Inside a sealed tube of 31 mm bore, a motor driver board has to be held out from the end cap so that cap and board come out together. The datum is the cap's inner floor, on the tube's axis. The floor lies in a 26 mm recess, 8.5 mm deep, and has two M2.5 threads 8.2 mm either side of the axis and 4 mm above it. The board is 24 x 48 x 1.6 mm. It starts 2.5 mm from the floor with its underside 3 mm below the axis. Seen facing the cap's floor, its 2.4 mm holes lie 8.2 mm to the right at 11.5 mm from the floor, and 8.2 mm to the left at 45.5 mm. Four leads, 1.2 mm thick, come through the floor within 3 mm of the axis. The air is dry, and the load is the board's own weight. We build 1,000 a year.

The shape is an angle: a foot against the cap and a floor under the board. At 1,000 a year a small mould is reasonable, and PC-ABS is stiff, insulates the board's underside and moulds accurately.

Walls are 1.6 mm with 1 degree of draft, except on the foot's back, which is square to the floor, and on the floor's far end, which is only 4 mm high with its ribs. A slide in the mould forms the foot's back, together with the foot's two screw holes, which lie across the draw. The floor's underside lies 7 mm below the axis and is 21.4 mm wide, so its corners just fit the 26 mm recess. It reaches 49 mm, past the farther board hole.

Two bosses lift the board 2.4 mm off the floor, which leaves room for solder joints. They have 1.7 mm holes for thread-forming screws, so no inserts are needed. A 1.2 mm rib runs lengthwise through each boss and stiffens the floor under the board. The ribs are as high as the bosses, so the solder joints must keep clear of them.

The foot has two clearance holes for the cap's threads. Liquid threadlocker, which sets most of the product's other screws in metal, can crack PC-ABS, so these two screws have a dry nylon patch instead. They are bought with it, kept apart from the product's plain M2.5 screws, and replaced after a few removals, as the patch wears. Between them a notch, open at the top, reaches 4 mm below the axis. The leads pass through it however the connector ends up turned, and the carrier drops in after they are soldered.

CAD program (CadQuery, mm):

```python
"""Board carrier."""

from math import radians, tan
import cadquery as cq

M2_5 = (2.5, 0.45, 2.05, 2.7)
FRONT_TUBE_L = 160
REAR_TUBE_L = 180
RECESS_FLOOR = 10
CAP_FLANGE = 2
MID_FLANGE = 1
BULKHEAD_Y = CAP_FLANGE + FRONT_TUBE_L
REAR_TUBE_Y = BULKHEAD_Y + MID_FLANGE
REAR_CAP_Y = REAR_TUBE_Y + REAR_TUBE_L
CARRIER_Y = REAR_CAP_Y - RECESS_FLOOR  # the cap's inner floor, as a station along the whole product; it cancels out of the carrier's shape
CARRIER_SCREW = (8.2, 4)  # x and height; the screws have a dry nylon patch, as threadlocker can crack PC-ABS
CARRIER_WALL = 1.6
CARRIER_RIB = 1.2
CARRIER_L = 49
CARRIER_HALF = 10.7
CARRIER_FLOOR = -7  # its underside
CARRIER_TOP = 7
CARRIER_NOTCH = (9, -4)  # for the leads, below the connector's tails however it is turned
CARRIER_BOSS = (4.4, 1.7)
DRAFT = 1
BOARD = (24, 48, 1.6)
BOARD_Y = CARRIER_Y - 2.5 - BOARD[1] / 2
BOARD_Z = -3  # its underside
BOARD_HOLES = ((-8.2, -19), (8.2, 15))
BLEND = 2


def carrier_screws():
    return [(side * CARRIER_SCREW[0], CARRIER_SCREW[1]) for side in (-1, 1)]


def board_bosses():
    """Where the board's screws stand, from the cap's inner floor; y is negative toward the board's far end."""
    return [(x, BOARD_Y + y - CARRIER_Y) for x, y in BOARD_HOLES]


def carrier_boss(high):
    top = CARRIER_BOSS[0] / 2
    foot = (top + high * tan(radians(DRAFT)), 0)
    return (
        cq.Workplane("XZ")
        .polyline([(0, -CARRIER_WALL), (2 * top, -CARRIER_WALL), (2 * top, 0), foot, (top, high), (0, high)])
        .close()
        .revolve(360, (0, 0), (0, 1))
        .edges(cq.selectors.RadiusNthSelector(1))
        .fillet(CARRIER_WALL / 4)
    )


def trapezoid(width, low, high, angle):
    """Corners of a trapezoid that is width wide at low and narrows toward high."""
    half = width / 2
    end = half - abs(high - low) * tan(radians(angle))
    return [(-half, low), (half, low), (end, high), (-end, high)]


slope, deck = tan(radians(DRAFT)), CARRIER_FLOOR + CARRIER_WALL
root = (-CARRIER_WALL - (CARRIER_TOP - deck) * slope, deck)

# floor, and the foot that is screwed to the cap
carrier = (
    cq.Workplane("YZ")
    .polyline([(-CARRIER_L, CARRIER_FLOOR), (0, CARRIER_FLOOR), (0, CARRIER_TOP), (-CARRIER_WALL, CARRIER_TOP), root, (-CARRIER_L, deck)])
    .close()
    .extrude(CARRIER_HALF, both=True)
    .edges(cq.selectors.NearestToPointSelector((0, *root)))
    .fillet(CARRIER_WALL / 2)
)

# under the board
rib_foot = CARRIER_RIB / 2
rib_top = rib_foot - (BOARD_Z - deck) * slope
section = [(-CARRIER_HALF, deck)]
for x, _ in sorted(board_bosses()):
    section += [(x - rib_foot, deck), (x - rib_top, BOARD_Z), (x + rib_top, BOARD_Z), (x + rib_foot, deck)]
section += [(CARRIER_HALF, deck), (CARRIER_HALF, CARRIER_FLOOR), (-CARRIER_HALF, CARRIER_FLOOR)]
ribs = (
    cq.Workplane("XZ", origin=(0, -CARRIER_WALL, 0))
    .polyline(section)
    .close()
    .extrude(CARRIER_L - CARRIER_WALL)
    .edges("|Y")
    .edges(cq.selectors.BoxSelector((-CARRIER_HALF + 0.5, -CARRIER_L, deck - 0.1), (CARRIER_HALF - 0.5, 0, deck + 0.1)))
    .fillet(CARRIER_WALL / 4)
)
carrier = carrier.union(ribs)

for x, y in board_bosses():
    carrier = carrier.union(carrier_boss(BOARD_Z - deck).translate((x, y, deck)))
carrier = carrier.cut(
    cq.Workplane("XY").pushPoints(board_bosses()).circle(CARRIER_BOSS[1] / 2).extrude(2 * CARRIER_FLOOR)
)

# drafted outline, with the notch for the leads
notch = (
    cq.Workplane("XZ")
    .polyline(trapezoid(CARRIER_NOTCH[0], CARRIER_TOP, CARRIER_NOTCH[1], 5))
    .close()
    .extrude(CARRIER_L)
    .edges("|Y and <Z")
    .fillet(CARRIER_WALL / 2)
)
keep = (
    cq.Workplane("XZ")
    .polyline(trapezoid(2 * CARRIER_HALF, CARRIER_FLOOR, CARRIER_TOP, DRAFT))
    .close()
    .extrude(CARRIER_L)
    .edges("|Y and >Z")
    .fillet(BLEND)
    .cut(notch)
)
carrier = carrier.intersect(keep)

carrier = carrier.cut(
    cq.Workplane("XZ").pushPoints(carrier_screws()).circle(M2_5[3] / 2).extrude(2 * CARRIER_WALL, both=True)
)

result = carrier
```
